Job: take the drive from a toothed track and turn one half roller of a pool robot. Distances are outward from the face of the roller's hub.

- Hub: 2.5 mm disc with a 14 mm bore. On a 20 mm radius it has three radial slots, 4.2 x 5 mm, and midway between them three 2.8 mm screw holes.
- Track: runs from 1.5 to 25 mm out. Teeth 3 mm high, 5.3 mm wide at the root and 3.4 mm at the tip; pitch 10.45 mm, measured 1.75 mm behind the root, in the middle of the band. The wheel takes 20 teeth and must keep the track from running off outward.
- Fixed 10 mm axle, with a plain bush 14 mm across and 8 mm long. The bush's 19 mm flange, 1.5 mm thick, must end at 18.5 mm. A lug on the bush, 2 mm wide, 1 mm high and 4 mm long from the flange, keeps it from turning in the wheel.
- A 15 mm socket holds the axle from 19 mm on. Other parts begin at 30 mm.

The track turns it with up to 4.5 N m and presses it on the axle with 250 N. Gritty pool water. 80,000 a year.

Twenty teeth at that pitch put the rim at 20 x 10.45 / 2π − 1.75 = 31.5 mm radius. The rim is 25.5 mm wide, with a 2.5 mm flange outside to keep the track on.

The bush sits in a boss that ends at 17 mm, so its middle is 13 mm out, practically under the track's middle at 13.25 mm. The pull therefore doesn't tip the wheel, and 250 N on 10 x 8 mm is 3 MPa. The rim is hollow round the boss, which makes room for the axle's socket and keeps the walls even. Three ribs join boss, web and rim.

A pilot of 13.85 mm centres the wheel in the hub's bore, and three 4 mm pegs drive in the slots. At 20 mm radius each takes 75 N, or 6 MPa in shear. The slots are radial, so pegs and pilot don't fight. Three 3.5 mm screws only hold it on.

Moulded acetal wears well against the track in water, and all its hollows open along the axle.

CAD program (CadQuery, mm):

```python
"""End wheel."""

import math
import cadquery as cq

THIN = 2.5  # web and flange, and the pegs' length
ROOT = 1
DRAFT = 0.6
CLEAR = {2.9: 3.3, 3: 3.4, 3.5: 3.9, 4.2: 4.6, 5: 5.5}
HUB_PCD = 40
HUB_PILOT = 11
PEG_D = 4
BUSH_D = 14
BUSH_L = 8
BUSH_FLANGE = 19
KEY_W, KEY_H, KEY_L = 2, 1, 4  # the bush's lug
END_TEETH = 20
GROOVE_H, GROOVE_TOP, GROOVE_FLOOR, GROOVE_R = 3.3, 6.8, 4.4, 0.8
END_R, END_FLANGE_R, END_L = 31.5, 33.5, 28
END_BOSS_L = 17

AXIS = (0, 0, 0), (0, 0, 1)


def tan(degrees):
    return math.tan(math.radians(degrees))


def post(d, z0, z1, draft=DRAFT):
    """A round post or core pin, d across at z0 and narrowing toward z1."""
    height = abs(z1 - z0)
    cone = cq.Solid.makeCone(
        d / 2,
        d / 2 - height * tan(draft),
        height,
        cq.Vector(0, 0, z0),
        cq.Vector(0, 0, math.copysign(1, z1 - z0)),
    )
    return cq.Workplane(obj=cone)


def groove_section(radius, less):
    """A groove's outline, its two floor corners rounded."""
    r, top, floor = radius - less, GROOVE_TOP / 2 + less, GROOVE_FLOOR / 2 + less
    points = [(r + 1, -top - 0.5), (r + 1, top + 0.5), (r - GROOVE_H, floor), (r - GROOVE_H, -floor)]
    return cq.Sketch().polygon(points + points[:1]).vertices("<X").fillet(GROOVE_R)


def toothed(radius, teeth, length):
    """A toothed rim that has its full size at z = length and its draft toward z = 0."""
    groove = (
        cq.Workplane("XY")
        .placeSketch(
            groove_section(radius, length * tan(DRAFT)),
            groove_section(radius, 0).moved(cq.Location(cq.Vector(0, 0, length))),
        )
        .loft(ruled=True)
    )
    rim = post(2 * radius, length, 0)
    for i in range(teeth):
        rim = rim.cut(groove.rotate(*AXIS, i * 360 / teeth))
    return rim


def bush_seat(z0, z1):
    """The bore for a bush, entered at z0, with a lead-in and a keyway for its lug."""
    way = math.copysign(1, z1 - z0)
    keyway = cq.Workplane("XY", origin=(BUSH_D / 2, 0, z0 + way * (KEY_L + 0.5) / 2)).box(
        2 * KEY_H + 0.4, KEY_W + 0.2, KEY_L + 0.5
    )
    return post(BUSH_D, z0, z1).union(post(BUSH_D + 1, z0, z0 + 0.5 * way, 45)).union(keyway)


def make_end_wheel():
    teeth, inside = END_L - THIN, END_R - GROOVE_H - 1.7
    flange = (
        cq.Workplane("XY", origin=(0, 0, teeth))
        .circle(END_FLANGE_R)
        .extrude(THIN)
        .faces(">Z")
        .edges()
        .chamfer(1)
    )
    pocket = post(2 * inside, END_L, THIN).faces("<Z").edges().fillet(ROOT)
    wheel = toothed(END_R, END_TEETH, teeth).union(flange).cut(pocket)

    wheel = wheel.union(post(BUSH_FLANGE + 0.5, THIN, END_BOSS_L))
    rib = (
        cq.Workplane("XY", origin=((inside + 0.5) / 2, 0, THIN))
        .rect(inside + 0.5, 1.8)
        .extrude(END_BOSS_L - 1 - THIN, taper=DRAFT)
    )
    peg = post(PEG_D, 0, -THIN, 1).translate((HUB_PCD / 2, 0, 0))
    wheel = wheel.union(post(BUSH_D - 0.15, 0, -3, 1))  # pilot and pegs enter the hub
    for angle in (60, 180, 300):
        wheel = wheel.union(rib.rotate(*AXIS, angle)).union(peg.rotate(*AXIS, angle))

    holes = (
        cq.Workplane("XY")
        .polarArray(HUB_PCD / 2, 0, 360, 3)
        .circle(CLEAR[3.5] / 2)
        .extrude(THIN)
    )
    return (
        wheel.cut(bush_seat(END_BOSS_L, END_BOSS_L - BUSH_L - 0.5))
        .cut(post(BUSH_D - 0.3, END_BOSS_L, THIN, 1.5))
        .cut(post(HUB_PILOT + 0.6, THIN, -3, 2))
        .cut(holes)
    )


result = make_end_wheel()
```
